We need a holder that carries one slotted optical switch on the side of a linear slide's base. Technicians shift it along the base to set where the switch trips.

Heights are from the base's underside. The base's side is flat up to 23.5 mm. A nut slot runs along it at 19 mm, with M3 square nuts inside and a mouth of 3.5 mm. The switch stands on a level face at 25 mm. It has four M3 screws, put in from above, on a pattern 8 mm along the base and 7 mm out from it, centred 11.5 mm out from the side. There's no reaching a nut underneath.

Stay within 25 mm of the side and 70 mm along it. The switch weighs a few grams, but allow for a 20 N push by hand on the outer edge. Clean, dry room. 2,000 a year.

An upright face on the slot and a level face for the switch make an angle, so one bend in sheet is enough. I use 1.5 mm stainless 304, laser cut; it needs no coating.

The shelf reaches 18 mm out, which leaves 1.5 mm outside the outer row of threads. A 20 N push there gives about 20 x 16.5 = 330 N mm on a section of 52 x 1.5² / 6 = 19.5 mm³, or 17 N/mm².

The bracket is 52 long, with its two slot screws 30 apart so that it can't turn on the base. The switch's holes are tapped M3, which gives three turns in this sheet and needs no nuts. The slot screws' holes end only 1.3 mm below the bend and would be pulled out of shape by it, so all holes are drilled after bending. The outer corners are rounded for hands.

The model, in CadQuery:

```python
"""Switch bracket. Its leg lies against y = 0."""

import cadquery as cq

CLEAR = {3: 3.4, 4: 4.5, 5: 5.5}  # clearance holes
BASE_W = 80
SLOT_Z = 19
BRACKET_L = 52
BRACKET_T = 1.5
BRACKET_BEND = 1.5
BRACKET_TOP, BRACKET_FOOT, BRACKET_OUT, BRACKET_R, BRACKET_FOOT_R = 25, 9, 18, 5, 3
BRACKET_SCREW_X = 15
SWITCH_Y, SWITCH_PITCH = 51.5, (8, 7)  # M3 for a slotted optical switch: the pattern's middle, from the base's middle, and its pitch along the base and out from it
SIDES = (-1, 1)
BRACKET_HOLES = [(s * BRACKET_SCREW_X, SLOT_Z) for s in SIDES]
SWITCH_HOLES = [(a * SWITCH_PITCH[0] / 2, BASE_W / 2 - SWITCH_Y + b * SWITCH_PITCH[1] / 2) for a in SIDES for b in SIDES]

leg, shelf = -BRACKET_T, BRACKET_TOP - BRACKET_T  # inner faces of the bent sheet
bracket = (
    cq.Workplane("YZ")
    .workplane(offset=-BRACKET_L / 2)
    .polyline([
        (0, BRACKET_FOOT),
        (0, BRACKET_TOP),
        (-BRACKET_OUT, BRACKET_TOP),
        (-BRACKET_OUT, shelf),
        (leg, shelf),
        (leg, BRACKET_FOOT),
    ])
    .close()
    .extrude(BRACKET_L)
)

# the bend, inside and outside
bracket = bracket.edges(cq.selectors.NearestToPointSelector((0, leg, shelf))).fillet(BRACKET_BEND)
bracket = bracket.edges(cq.selectors.NearestToPointSelector((0, 0, BRACKET_TOP))).fillet(BRACKET_BEND + BRACKET_T)

# the corners of the shelf and of the foot
bracket = bracket.edges("|Z").edges("<Y").fillet(BRACKET_R)
bracket = bracket.edges("|Y").edges("<Z").fillet(BRACKET_FOOT_R)

bracket_holes = cq.Workplane("XZ").pushPoints(BRACKET_HOLES).circle(CLEAR[3] / 2).extrude(BRACKET_T)
switch_holes = (
    cq.Workplane("XY", origin=(0, 0, BRACKET_TOP))
    .pushPoints(SWITCH_HOLES)
    .circle(3 / 2)
    .extrude(-BRACKET_T)
)

result = bracket.cut(bracket_holes).cut(switch_holes)
```
